Front half of a toy robot's torso. Datum: the seam with the back half, y forwards negative; x from the centre, z from the ground, mm. It should look like plated armour, about 39 wide at the hem, from z 29 to 63.

It traps these parts against the back half:
- a neck post, about 13 across, axis at y -2.5, foot at z 32.5, with a cross hole at z 57.6 that widens from 4.2 at the back to 4.6 at the front; the big head must not wobble
- two soft arms at z 54: waist 6.1 across from x 12.4 to 14.8, inner flange 11.6 × 3.2, outer root 9.8
- two thigh pegs at x ±13.1, 4.4 wide and 9.2 long, with flanges that rest at z 38.7
- a soft chest panel, 24 wide, showing between z 36.5 and 59, with sleeves at (±11.6, 44)

2 × 6 screws come from behind at (±11.6, 44) and (0, 57.6); the back half's sockets start at y 0 and 3.2, 1.6 deep. Limbs see pulls of 70 N. Make 100,000 a year.

A half shell that closes on everything lets arms, legs, neck and chest be laid in and trapped without fastenings of their own. I mould it in ABS, 1.5 mm thick, and draw it forwards from the seam.

The neck decides the stiffness. The collar seats the post with no clearance, and a rib 33 to 35 mm up cradles its foot, so the head's leverage is spread over some 25 mm. The upper screw boss runs through the post's cross hole and pins it.

Half bores of 6.4 mm let the arms' waists turn, with pockets for their flanges behind. Slots in the floor take the thigh pegs, and the flanges rest on 1.5 mm of floor. The lower bosses pass through the chest's sleeves.

Outside, a plate raised 0.6 mm with rounded edges frames the chest window. Vents, grooves and rivets are sunk 0.4 mm, all facing forwards, so none needs a slide.

The model, in build123d:

```python
"""Front armour."""

import math
from functools import cache
from build123d import *

WALL = 1.5
DRAFT, ROUND_DRAFT = 0.6, 0.9
PLAY = 0.1
LEAD, TIP = 0.4, 0.3  # lead-ins: the funnel of a hole and the chamfer of a peg
PILOT_D = 1.6
BOSS_D = 4
SPIGOT, SHORT = 1.6, 0.2  # a spigot stops that much short where its screw clamps a third piece
SKIN = 1.3
SHOULDER_Z, ARM_ROOT_D = 54, 9.8
ARM_SEAT, ARM_WAIST_END, ARM_WAIST_D, ARM_FLANGE_D, ARM_FLANGE_T = 12.4, 14.8, 6.1, 11.6, 3.2
ARM_PLAY = 0.15
NECK_Y, NECK_D = -1, 13
NECK_CRADLE = (33, 35)
NECK_FLANGE_Z = 65.6
BODY_SEAM = 1.5
TRUNK = [(26, 18.2, 8.6), (32, 19.2, 11.6), (36, 19.6, 13.2), (39.5, 19.2, 13.6), (44, 17.2, 13.5), (49, 15.6, 13), (55, 14.6, 12.2), (59.5, 14.2, 11.3), (64, 13.8, 10.1)]
BACK_DEPTH = 0.88
CROTCH, HEM, TRUNK_TOP = (8.6, 28.6), (18.2, 37.2), 61.7
CROTCH_R, GROIN_R, HEM_CORNER_R, HEM_R, SHOULDER_R = 3.6, 1.2, 4, 1, 3.2
TRUNK_TAPER = 4
CHEST_WINDOW = [(4.4, 36.5), (8, 46.4), (12.2, 49.3), (12.2, 56.3), (7.2, 58.8), (5.6, 57.3)]
BREASTPLATE = [(4.3, 31.2), (6.9, 35.2), (6.6, 36.8), (10.4, 38.9), (13.4, 38.9), (14.7, 40.4), (13, 45), (12.6, 47.6), (13.5, 49), (13.3, 59), (12.6, 65)]
BACKPLATE = [(6, 40), (11, 48.6), (13.5, 49.6), *BREASTPLATE[-2:]]
COLLAR = [(56.5, 9.5, 12.7), (63.5, 8.6, 13.4)]  # rows as the trunk's
COLLAR_BOTTOM, COLLAR_TOP, COLLAR_TAPER = 57.3, 62.8, 3
COLLAR_BACK = 0.55
NECKLINE, NECKLINE_R = [(5.2, 59.9), (9, 64.5), (9, 72)], 4.5
PANEL_VENT = [(9.6, 39.9), (11.7, 40.1), (12.6, 41.7), (11.5, 44.3)]
BELT_GROOVE, PANEL_GROOVE, GROOVE_W = ((5.2, 37.6), (7.8, 34.3)), ((11.3, 44.1), (13.4, 44.8)), 0.5
PLATE_RISE, ENGRAVE, EDGE_R, CHEST_WINDOW_R = 0.6, 0.4, 0.45, 0.9
RIVET, RIVET_D = (15.6, 39.4), 1.4
SOCKET_X, SOCKET_R, SOCKET = 17.5, 1, [(10.5, 9.2, 7.4), (14.5, 7.6, 6.9), (17.8, 6.9, 6.6)]  # x, half depth, half height
TORSO_SCREW, NECK_SCREW_Z, NECK_BOSS_END = (11.6, 44), 57.6, 3.2
HIP_X = 13.1
PEG_W = 4.4
PEG_L = 9.2


def front_plane(y=0):
    return Plane((0, y, 0), x_dir=(1, 0, 0), z_dir=(0, -1, 0))


def both_sides(half):
    return [*half, *((-x, z) for x, z in reversed(half))]


def outline(points, radius=0, grow=0):
    with BuildSketch() as sketch:
        turn = sum(a[0] * b[1] - a[1] * b[0] for a, b in zip(points, [*points[1:], points[0]]))
        Polygon(*(points if turn > 0 else points[::-1]), align=None)
        if grow:
            offset(amount=grow, kind=Kind.INTERSECTION)
        if radius:
            fillet(sketch.vertices(), radius)
    return sketch.face()


def rect(x0, x1, z0, z1, radius=0):
    return outline([(x0, z0), (x1, z0), (x1, z1), (x0, z1)], radius)


def tapered(face, height, draft):
    solid = Solid.extrude(face, (0, 0, height))
    return solid.draft(solid.faces().sort_by(Axis.Z)[1:-1], Plane.XY, draft) if draft else solid


def drawn(face, y0, y1, draft=DRAFT):
    """An outline (x, z) at y0, drawn along y to y1 and narrowing by the draft."""
    solid = tapered(face, abs(y1 - y0), draft)
    return front_plane(y0) * (solid if y1 < y0 else solid.mirror(Plane.XY))


def raised(face, z0, z1, draft=1):
    """An outline (x, y) at z0, drawn along z to z1 and narrowing by the draft."""
    solid = tapered(face, abs(z1 - z0), draft)
    return Pos(0, 0, z0) * (solid if z1 > z0 else solid.mirror(Plane.XY))


def cone(start, end, d, draft, lead=0):
    """A round of diameter d at its start, which widens towards its end by the draft (or narrows, if that is negative).
    Its start may have a lead-in: positive for the funnel of a hole, negative for the chamfer of a peg."""
    way, slope = Vector(end) - Vector(start), math.tan(math.radians(draft))
    plane, far = Plane(start, z_dir=way), d / 2 + way.length * slope
    if lead:
        return plane * turned([(0, 0), (d / 2 + lead, 0), (d / 2 + abs(lead) * slope, abs(lead)), (far, way.length), (0, way.length)]).solid()
    return Solid.make_cone(d / 2, far, way.length, plane) if draft else Solid.make_cylinder(d / 2, way.length, plane)


def rod(x, z, d, y0, y1, draft=ROUND_DRAFT, lead=0):
    return cone((x, y0, z), (x, y1, z), d, draft, lead)


def pillar(x, y, d, z0, z1, draft=1, lead=0):
    return cone((x, y, z0), (x, y, z1), d, draft, lead)


def boss(x, z, tip, root):
    return rod(x, z, BOSS_D, tip, root, lead=-TIP)


def pilot(x, z, mouth, floor, d=PILOT_D):
    """It runs on to the boss's root, so that no thick lump is left to sink."""
    return rod(x, z, d + 0.06, mouth, floor, -DRAFT, LEAD / 2)


def flare(face, y, way):
    """The lead-in of a slot whose mouth lies at y."""
    with BuildSketch() as mouth:
        add(face)
        offset(amount=LEAD, kind=Kind.INTERSECTION)
    return drawn(mouth.face(), y, y + way * (LEAD + PLAY), 45)


def block(x0, x1, y0, y1, z0, z1):
    return Solid.make_box(abs(x1 - x0), abs(y1 - y0), abs(z1 - z0), Plane((min(x0, x1), min(y0, y1), min(z0, z1))))


def pair(*shapes):
    return [s for shape in shapes for s in (shape, shape.mirror(Plane.YZ))]


def common(shape, *others):
    with BuildPart() as result:
        add(shape)
        for other in others:
            add(other, mode=Mode.INTERSECT)
    return result.part


def less(shape, *others):
    with BuildPart() as result:
        add(shape)
        add(others, mode=Mode.SUBTRACT)
    return result.part


def arch(half, rise, fullness, lean):
    """A full curve from +half over rise to -half, whose sides lean in for draft and run on below the base."""
    points = []
    for angle in range(0, 91, 15):
        c, s = math.cos(math.radians(angle)), math.sin(math.radians(angle))
        r = (abs(c) ** fullness + s ** fullness) ** (-1 / fullness)
        points.append((r * c * (half - lean * r * s * rise), r * s * rise))
    points = [(half + 3 * lean, -3), *points]
    return [*points, *((-u, v) for u, v in points[-2::-1])]


def closed_curve(points):
    curve = Edge.make_spline([Vector(p) for p in points], parameters=list(range(len(points))))
    return Face(Wire([curve, Edge.make_line(points[-1], points[0])]))


def lofted(sections, ruled=False):
    with BuildPart() as body:
        loft(sections, ruled=ruled)
    return body.part


def turned(points, axis=Axis.Z):
    """An outline in the plane XZ, revolved."""
    with BuildPart() as body:
        revolve(Plane.XZ * outline(points), axis)
    return body.part


def neck_hole(seam, z0, z1, way, d=NECK_D):
    """The neck's hole in the shell that lies on that side of a seam: round, and open straight towards the seam."""
    r, y = d / 2 + PLAY, NECK_Y
    hole = pillar(0, y, 2 * r, z0, z1, 0)
    if (y - seam) * way > 0:
        hole = hole.fuse(raised(outline(both_sides([(r + 0.2, seam - 2 * way), (r - 0.01, y + 0.2 * way)])), z0, z1, 0))
    return hole


def neck_width(z):
    return NECK_D - 2 * (NECK_FLANGE_Z - z) * math.tan(math.radians(DRAFT))


@cache
def trunk(inset=0, depth=1):
    return lofted([closed_curve([(x, -d, z) for x, d in arch(half - inset, deep * depth - inset, 3, 0.04)]) for z, half, deep in TRUNK])


@cache
def trunk_limits(inset=0):
    """The torso's outline from the front: crotch, hem and shoulder line."""
    groin, (x, z) = CROTCH[0], HEM
    with BuildSketch() as limits:
        add(outline(both_sides([CROTCH, (groin, z), HEM, (x + 6, z + 6), (x + 6, TRUNK_TOP)]), grow=-inset))
        corners = limits.vertices().filter_by(lambda v: abs(v.X) < x + 1)
        fillet([v for v in corners if v.Y < z - 2], CROTCH_R - inset)
        fillet([v for v in corners if v.Y > z - 2 and abs(v.X) < groin + 1], GROIN_R + inset)
        fillet([v for v in corners if abs(v.X) > groin + 1], HEM_CORNER_R - inset)
    return drawn(limits.face(), 0, -16, TRUNK_TAPER)


def main_skin(part):
    return part.faces().filter_by(GeomType.BSPLINE).sort_by(SortBy.AREA)[-1]


def skin_rim(part):
    """Its edges, but for those on the seam."""
    return main_skin(part).edges().filter_by(lambda edge: edge.center().Y < -PLAY)


@cache
def torso(inset=0, depth=1):
    """One half, with round shoulders and a soft hem."""
    with BuildPart() as body:
        add(common(trunk(inset, depth), trunk_limits(inset)))
        fillet(skin_rim(body).sort_by(Axis.Z)[-1], SHOULDER_R - inset)
        if inset == 0:
            fillet(skin_rim(body).filter_by(lambda edge: edge.center().Z < SHOULDER_Z), HEM_R)
    return body.part


def neckline(lower=0):
    """The scoop in front of the neck, which deepens towards the front."""
    return Pos(0, 0, -lower) * drawn(outline(both_sides(NECKLINE), NECKLINE_R), -15, 1, COLLAR_TAPER)


def collar(front):
    depth = 1 if front else COLLAR_BACK
    with BuildPart() as band:
        add(lofted([closed_curve([(x, -d, z) for x, d in arch(half, deep * depth, 2.6, 0.04)]) for z, half, deep in COLLAR]))
        add(drawn(rect(-15, 15, COLLAR_BOTTOM, COLLAR_TOP), 0, -16, COLLAR_TAPER), mode=Mode.INTERSECT)
        if front:
            add(neckline(), mode=Mode.SUBTRACT)
        fillet(skin_rim(band), EDGE_R)
    return band.part


def armour_plate(front):
    """The raised plate that runs up over the shoulders, with round edges."""
    with BuildPart() as plate:
        add(common(torso(-PLATE_RISE, 1 if front else BACK_DEPTH), drawn(outline(both_sides(BREASTPLATE if front else BACKPLATE), 1), 0, -16, 1)))
        skin = plate.faces().filter_by(lambda face: face.geom_type == GeomType.BSPLINE or face.normal_at().Z > 0.99)
        edges = [edge for face in skin for edge in face.edges() if edge.center().Y < -PLAY]
        fillet([edge for edge in edges if edges.count(edge) == 1], EDGE_R)
        if front:
            add(chest_window(), mode=Mode.SUBTRACT)
            fillet(main_skin(plate).inner_wires()[0].edges(), EDGE_R)
    return plate.part


def socket():
    """The ring round a shoulder."""
    rings = [Face(Wire(Edge.make_ellipse(deep, high, Plane((x, 0, SHOULDER_Z), x_dir=(0, 1, 0), z_dir=(1, 0, 0))))) for x, deep, high in SOCKET]
    with BuildPart() as ring:
        add(common(lofted(rings), drawn(rect(0, SOCKET_X, 40, 70), 0, -12, 1.5)))
        fillet(ring.faces().sort_by(Axis.X)[-1].edges().filter_by(GeomType.LINE, reverse=True), SOCKET_R)
    return ring.part


def peg_top():
    """Height of the armour's floor over a hip, at the seam."""
    return HEM[1] + WALL


def shoulder_round(x0, x1, d):
    return cone((x0, 0, SHOULDER_Z), (x1, 0, SHOULDER_Z), d, 0)


def armour_notches():
    """The bores for the arms' waists, and the slots for the thighs' pegs."""
    bore = shoulder_round(ARM_SEAT - 1, SOCKET_X, ARM_WAIST_D + 2 * ARM_PLAY).fuse(shoulder_round(ARM_WAIST_END, SOCKET_X + 1, ARM_ROOT_D + 2 * ARM_PLAY))
    slot = rect(HIP_X - PEG_W / 2 - PLAY, HIP_X + PEG_W / 2 + PLAY, 36, peg_top() + 1)
    return pair(bore, drawn(slot, 1, -PEG_L / 2 - PLAY, 1), flare(slot, 0, -1))


def neck_seat(z0, z1, way):
    """The neck's hole in the half that lies on that side of the seam. The front half has no play: the neck's screw presses the post into it."""
    return Pos(0, -BODY_SEAM) * neck_hole(BODY_SEAM, z0, z1, way, neck_width((z0 + z1) / 2) - (2 * PLAY if way < 0 else 0))


def neck_cradle(way):
    """The rib that holds the foot of the neck."""
    low, high = NECK_CRADLE
    return less(drawn(rect(-9, 9, low, high), 14 * way, 0), neck_seat(low - 1, high + 1, way))


def armour_shell(front, ribs, holes):
    """Its hollow spares the arms' seats and these ribs."""
    depth = 1 if front else BACK_DEPTH
    with BuildPart() as shell:
        add([torso(0, depth), *pair(socket())])
        if front:
            add(chest_window(-2), mode=Mode.SUBTRACT)
        add(armour_plate(front))
        if front:
            add(neckline(2 * PLAY), mode=Mode.SUBTRACT)
        add(collar(front))
        seat = drawn(rect(ARM_SEAT - 0.06, SOCKET_X, SHOULDER_Z - ARM_FLANGE_D / 2 - 0.4, 70), -12.5, 0)
        pockets = pair(shoulder_round(ARM_SEAT - ARM_FLANGE_T, ARM_SEAT, ARM_FLANGE_D + 2 * ARM_PLAY))
        add(less(torso(WALL, depth), *pair(seat), *ribs).fuse(*armour_notches(), *pockets, *holes), mode=Mode.SUBTRACT)
    return shell.part


def chest_window(draft=DRAFT):
    return drawn(outline(both_sides(CHEST_WINDOW), CHEST_WINDOW_R), -16, -3, draft)


def window_shadow():
    """What the chest's window leaves open in front of the neck's cross boss."""
    return block(-4, 4, -16, NECK_Y - BODY_SEAM - NECK_D / 2, 50, CHEST_WINDOW[-1][1] - 0.05)


x, z = TORSO_SCREW
lower = boss(x, z, SPIGOT, -16)
with BuildPart() as armour:
    add(armour_shell(True, [neckline(SKIN), neck_cradle(-1), *pair(lower)], [neck_seat(58, 64, -1)]))
    # Vents and split lines in the side panels, a slot and two grooves in the belt, and two rivets
    with BuildSketch(mode=Mode.PRIVATE) as panel:
        add(outline(PANEL_VENT, 0.3))
        for start, end in (BELT_GROOVE, PANEL_GROOVE):
            SlotArc(Edge.make_line(start, end), GROOVE_W)
    marks = [*pair(*(drawn(face, -16, -4, 0) for face in panel.faces())), drawn(rect(-3.2, 3.2, 33.6, 34.6, 0.4), -16, -4, 0)]
    rivets = pair(less(rod(*RIVET, RIVET_D, -16, -4, 0), trunk(ENGRAVE)))
    add([*(less(mark, trunk(ENGRAVE - PLATE_RISE)) for mark in marks), *rivets], mode=Mode.SUBTRACT)
    # Screw bosses; the lower ones pass through the chest's sleeves, the upper one through the neck
    tip = NECK_BOSS_END + SPIGOT - SHORT
    add([*pair(common(lower, block(0, 20, 0, 2, 40, 48))), less(boss(0, NECK_SCREW_Z, tip, -11.2), window_shadow())])
    add([*pair(pilot(x, z, SPIGOT, -9)), pilot(0, NECK_SCREW_Z, tip, -7.9)], mode=Mode.SUBTRACT)

result = armour.part
```
